- Lets an M8 screw clamp a plastic block to an aluminium face without the plastic creeping loose.
- Datum: the aluminium face, on the screw's axis.
- Block: PETG, with an 11 mm hole, widened to 13.5 mm above a seat at 6.5 mm, held to ±0.02 mm.
- Screw: M8 x 16 socket head, 13 mm across and 8 mm high, tightened to 12 N m. It needs about 8 mm in the thread below, whose mouth is 8.6 mm wide.
- A strap passes at 16.5 mm, above the head.
- The arm on the block pulls up to 242 N at each screw, and the plastic itself must stay clamped harder than that.
- Indoor use, damp wiping.
- 30 a year.

The screw's preload is 12 / (0.2 x 0.008) = 7500 N, far too much for plastic. A steel tube takes it instead, 7.93 mm long, so 8 mm of screw is left for the thread and the head ends below the strap.

The plastic still has to be held. A 13 mm flange, 1.5 mm thick, has its underside at 6.43 mm, while the seat is at 6.5 mm. The flange therefore squeezes the plastic by 0.07 mm before the tube lands. In PETG, at 2000 MPa over the flange's 37 mm², that gives about 800 N when new, over three times the pull. With the seat 0.02 mm low, the squeeze is 0.05 mm and gives 570 N. If creep takes half of that over the years, 285 N is left, still above 242 N. That leaves little to spare, so the 6.43 mm from foot to flange is turned to +0/-0.02 mm; a general tolerance of ±0.1 mm could lose the squeeze altogether.

The bore is 8.5 mm. On a sharp upper edge the fillet under the screw's head, up to 9.2 mm across, would ride, and the head wouldn't sit flat. A 0.6 mm chamfer opens that edge to 9.7 mm, clear of the fillet. The foot bears on 31 mm², at 240 MPa, which calls for steel. The 11.07 mm body presses into its hole, helped by a slim taper at the foot. Free-cutting steel turns cleanly from bar, and zinc plating keeps off rust.

The part in build123d (millimetres):

```python
"""Compression sleeve."""

from build123d import *

BUSH_D, BUSH_TIGHT, BUSH_BORE, BUSH_TOP, BUSH_EDGE = 11, 0.07, 8.5, 8, 0.2
BUSH_SQUEEZE = 0.07  # needs the 6.43 from foot to flange turned to +0/-0.02
BUSH_FLANGE_D = 13
BUSH_FLANGE_T = 1.5
BUSH_CHAMFER = 0.6  # clears the fillet under the screw's head
BUSH_L = BUSH_TOP - BUSH_SQUEEZE


def turned(profile):
    """The half section (radius, height) of a round piece, to be revolved about z."""
    with BuildSketch(Plane.XZ, mode=Mode.PRIVATE) as half:
        Polygon(*profile, align=None)
    return half.sketch


bore, body, flange, neck = BUSH_BORE / 2, (BUSH_D + BUSH_TIGHT) / 2, BUSH_FLANGE_D / 2, BUSH_L - BUSH_FLANGE_T
with BuildPart() as bush:
    revolve(turned([(bore, 0), (body - BUSH_EDGE, 0), (body, 3 * BUSH_EDGE), (body, neck), (flange, neck), (flange, BUSH_L), (bore + BUSH_CHAMFER, BUSH_L), (bore, BUSH_L - BUSH_CHAMFER)]), Axis.Z)

result = bush.part
```
